Car owners need to clean beside and under their seats. This tool goes on the end of a vacuum hose for that.
1. It reaches at least 100 mm into a gap 20 mm wide and 40 mm long.
2. It pushes onto a hose end that tapers 1° per side, 32.04 mm across at 30 mm from its tip. It holds by wedging alone and comes off with a twist.
3. Air must still flow when the tool is pushed straight down on a flat floor.
4. Suction inside reaches 14 kPa if it does block.
5. It is leaned on, stepped over and used wet.
6. One comes with each machine, 200,000 a year.

The shape runs from a round socket to a flat snout in one tapering tube, 187 mm long. From 75 mm onward it is at most 18 mm thick and 33 mm wide, so 112 mm of it enters the gap. Near the tip it is about 12 mm thick.

The socket is 36 mm outside and 32 mm inside at its mouth, and narrows 1° per side over 33 mm to match the hose end.

The mouth is cut at 40° across its width. Pushed straight down on a floor, only the point touches and the rest stays open to air.

I mould it in PP, which stands flexing and water, with 2 mm walls all along. The inside only grows toward the socket, so one long core draws out of that end. The slanted tip lets the cavity hold the core's far end, which would otherwise bend under the plastic's pressure.

The part in FreeCAD (millimetres):

```python
"""Crevice tool."""

import math
import FreeCAD as App
import Part
from FreeCAD import Vector

THIN = 2
TAPER_L = 30
TAPER = 1
SOCKET_D = 36
CREVICE = [(75, 33, 18), (190, 29, 12)]  # place, width, thickness


def tan(angle):
    return math.tan(math.radians(angle))


def under(plane):
    """All that lies below a plane."""
    block = Part.makeBox(800, 800, 400, Vector(-400, -400, -400))
    block.Placement = plane
    return block


def crevice_skin(inset):
    r = SOCKET_D / 2 - inset
    z = TAPER_L + 3
    sections = [
        Part.Wire(Part.makeCircle(r)),
        Part.Wire(Part.makeCircle(r - z * tan(TAPER), Vector(0, 0, z))),
    ]
    for place, w, t in CREVICE:
        ellipse = Part.Ellipse(Vector(0, 0, place), w / 2 - inset, t / 2 - inset)
        sections.append(Part.Wire(ellipse.toShape()))
    return Part.makeLoft(sections, True, True)


CREVICE_TIP = App.Placement(Vector(0, 0, CREVICE[-1][0] - 15), App.Rotation(Vector(0, 1, 0), 40))


def make_crevice_tool():
    return crevice_skin(0).common(under(CREVICE_TIP)).cut(crevice_skin(THIN))


result = make_crevice_tool()
Part.show(result)
```
